Two straps of 25 mm webbing hold the battery down on a spraying drone. Each strap end needs something to hook into, so that's four a machine and 1600 a year.

The only fixing point is an existing upright M5 button-head screw, which clamps a flat aluminium surface. Toward the battery this surface ends 7 mm from the screw's axis, and beyond its edge there are 15 mm of free height below its level, so webbing can pass underneath. The new part goes under its head and may take up 1 to 3 mm of the screw's length. Toward the battery, a tank wall rises 26 mm from the screw's axis, and the strap comes down along that wall. In other words, the pull is mostly upward. With the 6 kg battery at 3 g and the strap pulled tight by hand, count on 100 N at each end. The webbing is changed now and then and mustn't get cut. Fertiliser and crop chemicals drip on it.

A flat plate under the screw head is all this needs. I use 2 mm stainless 304, laser cut: it stands the chemicals, and its thickness suits the screw. Tumbling takes the sharp edge off the slot, so that it doesn't saw through the webbing, and the plate is then blackened.

The screw hole is 5.5 mm. A slot of 27 x 4 mm lies 15 mm toward the battery, and the plate ends at 21 mm, which leaves 5 mm to the tank wall for the strap.

The strap pulls on the 4 mm strip beyond the slot. Taken as a beam over 27 mm, 100 N gives 0.34 N m on 2.7 mm³, or about 127 MPa, below the 205 MPa or so at which 304 yields. From 35 mm at the slot the plate narrows to 14 mm behind the screw, where little loads it.

CAD program (build123d, mm):

```python
"""Strap anchor. It lies under the head of an M5 screw, and holds one end of a battery strap."""

from build123d import *

ANCHOR_T, ANCHOR_REACH, STRAP_SLOT = 2, 15, (27, 4)  # for 25 mm webbing
CUT = Mode.SUBTRACT


def outline(corners, inset=0):
    """A face through corners (x, y) or (x, y, radius), drawn in all round by inset."""
    corners = [(*c, 0)[:3] for c in corners]
    if sum(a[0] * b[1] - a[1] * b[0] for a, b in zip(corners, corners[1:] + corners[:1])) < 0:
        corners.reverse()
    spots = []
    for before, (x, y, radius), after in zip(corners[-1:] + corners, corners, corners[1:] + corners[:1]):
        here = Vector(x, y)
        u, v = (here - Vector(before[:2])).normalized(), (Vector(after[:2]) - here).normalized()
        inward = Vector(-u.Y - v.Y, u.X + v.X) / (1 + u.dot(v))
        spots.append((here + inward * inset, radius and (radius - inset if u.cross(v).Z > 0 else radius + inset)))
    face = Face(Wire.make_polygon([spot for spot, _ in spots]))
    for spot, radius in spots:
        if radius:
            face = face.fillet_2d(radius, [face.vertices().sort_by_distance(spot)[0]])
    return face


half = STRAP_SLOT[0] / 2 + 4
with BuildPart() as part:
    with BuildSketch():
        add(outline([(7, -7, 5), (7, 7, 5), (8 - ANCHOR_REACH, half, 5), (-6 - ANCHOR_REACH, half, 5), (-6 - ANCHOR_REACH, -half, 5), (8 - ANCHOR_REACH, -half, 5)]))
        Circle(2.75, mode=CUT)
        with Locations((-ANCHOR_REACH, 0)):
            SlotOverall(*STRAP_SLOT, rotation=90, mode=CUT)
    extrude(amount=ANCHOR_T)

result = part.part
```
